- Sits under the screw heads that fasten a strain wave gear's flexible cup to its output hub.
- Cup boss: bore 16 mm, outside 32 mm, 4.3 mm thick, with eight holes for M5 on a 24 mm circle.
- Screws: M5 × 20 socket heads, 8.5 mm across and 5 mm high. Below the boss they pass a 4.7 mm disc, then enter threads 10.5 mm deep.
- A turning screw head stands 13 mm above the boss face; the cup's inside is 48.6 mm across.
- Peak torque 107 N m, about 1.1 kN per screw at the circle.
- Greased, closed space. 240 a year.

Eight separate washers would be fiddly at the bottom of a cup, and neighbouring screw heads are only 0.7 mm apart. One ring covers the whole boss, 16 by 32 mm, and spreads all eight heads.

It is 2 mm thick. The screws then engage 20 - 2 - 4.3 - 4.7 = 9 mm of thread, inside the 10.5 mm available; with no ring they would need 11. The heads end 7 mm above the boss, 6 mm short of the turning screw.

The blank is laser-cut from stainless sheet, which needs no coating that could flake into the gear. The 5.5 mm holes leave only 1.25 mm to either rim, so they are drilled in a jig afterwards. Tumbling takes off the burrs.

The part in CadQuery (millimetres):

```python
"""Washer ring."""

import cadquery as cq

CLEAR = {3: 3.4, 4: 4.5, 5: 5.5, 6: 6.6, 8: 9, 10: 11, 12: 13, 16: 17}
CUP_BOSS_D = 32
CUP_BORE = 16
CUP_PCD = 24
CUP_SCREW = 5
CUP_ANGLES = range(0, 360, 45)

WASHER_RING_T = 2

result = (
    cq.Workplane("XY")
    .circle(CUP_BOSS_D / 2)
    .circle(CUP_BORE / 2)
    .extrude(WASHER_RING_T)
    .faces(">Z")
    .workplane(origin=(0, 0, WASHER_RING_T))
    .polarArray(CUP_PCD / 2, 0, 360, len(CUP_ANGLES))
    .hole(CLEAR[CUP_SCREW])
)
```
